- Carries the stepper motor that drives a gantry's cross shaft. The motor hangs outside the edge of the machine's deck.
- Datum: the deck's left edge and its top face.
- Motor: 57 mm frame, 1.05 kg, centre of mass 38 behind its face, 1.9 N·m. Pilot 38.1, screws M4 on a 47.14 square, entered from the motor's side.
- Motor face: 35 outside the edge; shaft axis level, 38 above the deck.
- A bearing post on the same axis has its outer face 21 inside the edge.
- A 9 mm belt runs past 13 inside the edge, its lower run 28.6 above the deck.
- Indoor use, frequent reversals; 200 a year.

A single bend joins an upright motor face to a level foot, so I laser-cut the bracket from 4 mm DC01, bend it and zinc-plate it.

The foot is 54 mm long. Of this, 35 mm bridges the gap to the motor and 19 mm lies on the deck, ending 2 mm before the post and well under the belt. The motor's weight acts 73 mm outside the edge: 10.3 N × 73 mm = 0.75 N·m. The foot is 58 mm wide, so the stress there is about 5 MPa. The thickness is for stiffness under reversals.

Two M5 screws stand 42 mm apart, one on each side of the shaft, and take the 1.9 N·m as 45 N each. The motor's four holes are tapped in the plate, because its screws come from behind the flange. The lower two end only 4.4 mm from the bend, which would pull laser-cut holes out of round, so I drill and tap these two after bending. A 38.4 mm hole clears the pilot.

CAD program (build123d, mm):

```python
"""Y motor bracket.

The part's x runs inward from the motor's face, 35 outside the deck's edge; y is from the shaft's axis, z from the deck's top.
The constants are the machine's own coordinates, with the deck's left edge at x = -300.
"""

from build123d import *

UP = (0, 0, 1)
LEFT = (-1, 0, 0)
BACK = (0, 1, 0)
CUT = Mode.SUBTRACT
CLEARANCE = {2: 2.4, 3: 3.4, 4: 4.5, 5: 5.5, 6: 6.6}
DECK_Z = 175
Y_SHAFT_X = 265
Y_DRIVE_Z = 213
POST_W = 28
POST_H = 69
POST_Y = (25.5, 617.5)
Y_PULLEY_X = Y_SHAFT_X + POST_W / 2
Y_MOTOR_X = -335
Y_BRACKET_T = 4
Y_BRACKET_SCREWS = [(-290, POST_Y[1] - 21), (-290, POST_Y[1] + 21)]
MOTOR_57 = 47.14
SIDES = (-1, 1)


def at(x, y, z, way=UP):
    """A place on a face; way points out of the metal."""
    return Plane((x, y, z), z_dir=way).location


def square(pitch):
    return [(x * pitch / 2, y * pitch / 2) for x in SIDES for y in SIDES]


def drill(places, d, depth):
    with Locations(*places):
        Cylinder(d / 2, depth, align=(Align.CENTER, Align.CENTER, Align.MAX), mode=CUT)


def folded(path, t, radius=None):
    """The section of a bent sheet that lies to the left of path; the inside radius is t unless given."""
    points = [Vector(*p) for p in path]
    normals = [Vector(a.Y - b.Y, b.X - a.X).normalized() for a, b in zip(points, points[1:])]
    middle = [p + (m + n) * (t / 2 / (1 + m.dot(n))) for p, m, n in zip(points, normals[:1] + normals, normals + normals[-1:])]
    radii = radius if isinstance(radius, list) else [radius or t] * (len(path) - 2)
    with BuildSketch(mode=Mode.PRIVATE) as sketch:
        with BuildLine():
            FilletPolyline(*middle, radius=[r + t / 2 for r in radii])
        trace(line_width=t)
    return sketch.sketch


def along_y(sketch, y0, y1, mode=Mode.ADD):
    extrude(Plane.XZ.offset(-min(y0, y1)) * sketch, abs(y1 - y0), dir=BACK, mode=mode)


with BuildPart() as part:
    z = Y_DRIVE_Z - DECK_Z
    along_y(folded([(0, POST_H - 1), (0, 0), (-Y_PULLEY_X - 2 - Y_MOTOR_X, 0)], Y_BRACKET_T), -29, 29)
    drill([at(0, 0, z, LEFT)], 38.4, Y_BRACKET_T)  # NEMA 23 face
    drill([at(0, a, z + b, LEFT) for a, b in square(MOTOR_57)], 4, Y_BRACKET_T)
    drill([at(x - Y_MOTOR_X, y - POST_Y[1], Y_BRACKET_T) for x, y in Y_BRACKET_SCREWS], CLEARANCE[5], Y_BRACKET_T)

result = part.part
```
